Design the plate that closes a robot's torso and carries both shoulders and the neck. Datum is the middle of its underside, y sideways.

Below it stand two side plates, 22 mm thick, centred at y ±112, with M6 threads at x -40, 0 and 40. Further out hang two shoulder plates by 14 mm thick tongues, centred at y ±210, with M6 threads at x ±28 and ±45. All these ends rise 4 mm above the datum plane.

The neck's first joint comes from below at the centre. Its barrel is 57 mm across, with six M2.5 threads on a 52 circle in its front face. Its 45 mm output stands 7.5 mm beyond that face and must end above the plate.

An arm held out sideways puts 54 N m on the overhang, and its hand is 0.69 m beyond the tongue. This plate may add at most 1 mm of sag there. The torso may be 120 mm deep. 20 a year.

Sag at the hand sets the thickness. From the side plate to the tongue the overhang is 87 mm. With 110 x 23 mm of aluminium it tilts by 54,000 x 87 / (69,000 x 111,500) = 0.0006 rad, or 0.4 mm at the hand. The span between the side plates adds up to about as much again, still within 1 mm. At 12 mm thick the overhang alone would give 3 mm. Stress is only about 11 MPa at the grooves and their screw holes.

Four grooves, 4 mm deep, take the plates' ends and tongues with 0.1 mm of play. They locate the shoulders sideways; fore and aft the M6 screws, sunk 6.5 mm from above, hold them.

For the neck I bore a 57 mm pocket 17 mm deep from below, which centres the barrel. A 6 mm lip remains for the M2.5 screws, and the output ends 1.5 mm above the plate through a 45.4 mm hole.

The plate is 450 mm long, so it reaches the outer faces of the shoulder plates. It is milled from 6061-T6, since grooves and pocket must agree in position, and then anodised.

CAD program (FreeCAD, mm):

```python
"""Top plate."""

import math
import FreeCAD as App
import Part
from FreeCAD import Vector

THREAD = {2.5: (2.9, 5), 6: (6.6, 11)}  # clear, sink
LEAD_IN = 0.4
EDGE = 1  # chamfer on the thick plates

# joint module, size 70
body_d = 57  # across the red barrel
front_r = 26  # circle of the gear's screws and of the tapped holes between them
front_count = 6
ring_bolt = (2.5, 2.7)  # size, sink; holds a link's ring to the module
ring_bore = 45.4

PLATE_T = 22  # pedestal sides, long plates and shoulder plates
TORSO_D = 110
TORSO_W = 246
SHOULDERS_W = 450
TOP_T = 23
GROOVE = 4
TONGUE = 14
TENON_PLAY = 0.1
TORSO_BOLTS_X = (-40, 0, 40)
SHOULDER_BOLTS_X = (-45, -28, 28, 45)
TORSO_BOLT = (6, 6.5)  # size, sink
NECK_LIP = 6  # top plate left over the neck yaw module


def both(v):
    return -v, v


def grid(xs, ys, z):
    return [Vector(x, y, z) for y in ys for x in xs]


def circle_of(count, radius, z):
    angles = [math.radians(360 / count * (k + 0.5)) for k in range(count)]
    return [Vector(radius * math.cos(a), radius * math.sin(a), z) for a in angles]


def drill(holes, d, depth):
    return [Part.makeCylinder(d / 2, depth, p, Vector(0, 0, -1)) for p in holes]


def seat(d, depth):
    """An H7 bore with a lead-in."""
    return [Part.makeCylinder(d / 2, depth),
            Part.makeCone(d / 2 + LEAD_IN, d / 2 - LEAD_IN, 2 * LEAD_IN)]


def counterbore(holes, bolt):
    """Clearance hole and counterbore."""
    size, depth = bolt
    clear, sink = THREAD[size]
    return drill(holes, clear, TOP_T) + drill(holes, sink, depth)


LONG_PLATES_Y = both((TORSO_W - PLATE_T) / 2)
TONGUES_Y = both(SHOULDERS_W / 2 - PLATE_T + TONGUE / 2)
TOP_LONG_HOLES = grid(TORSO_BOLTS_X, LONG_PLATES_Y, TOP_T)
TOP_SHOULDER_HOLES = grid(SHOULDER_BOLTS_X, TONGUES_Y, TOP_T)

part = Part.makeBox(TORSO_D, SHOULDERS_W, TOP_T, Vector(-TORSO_D / 2, -SHOULDERS_W / 2, 0))
part = part.makeChamfer(EDGE, [e for e in part.Edges if e.CenterOfMass.z > TOP_T - 0.01])

for ys, width in ((LONG_PLATES_Y, PLATE_T), (TONGUES_Y, TONGUE)):
    w = width + TENON_PLAY
    for y in ys:
        part = part.cut(Part.makeBox(TORSO_D, w, GROOVE, Vector(-TORSO_D / 2, y - w / 2, 0)))

tools = counterbore(TOP_LONG_HOLES + TOP_SHOULDER_HOLES, TORSO_BOLT)
tools += seat(body_d, TOP_T - NECK_LIP)
tools += drill([Vector(0, 0, TOP_T)], ring_bore, TOP_T)
tools += counterbore(circle_of(front_count, front_r, TOP_T), ring_bolt)
for tool in tools:
    part = part.cut(tool)

result = part.removeSplitter()
Part.show(result)
```
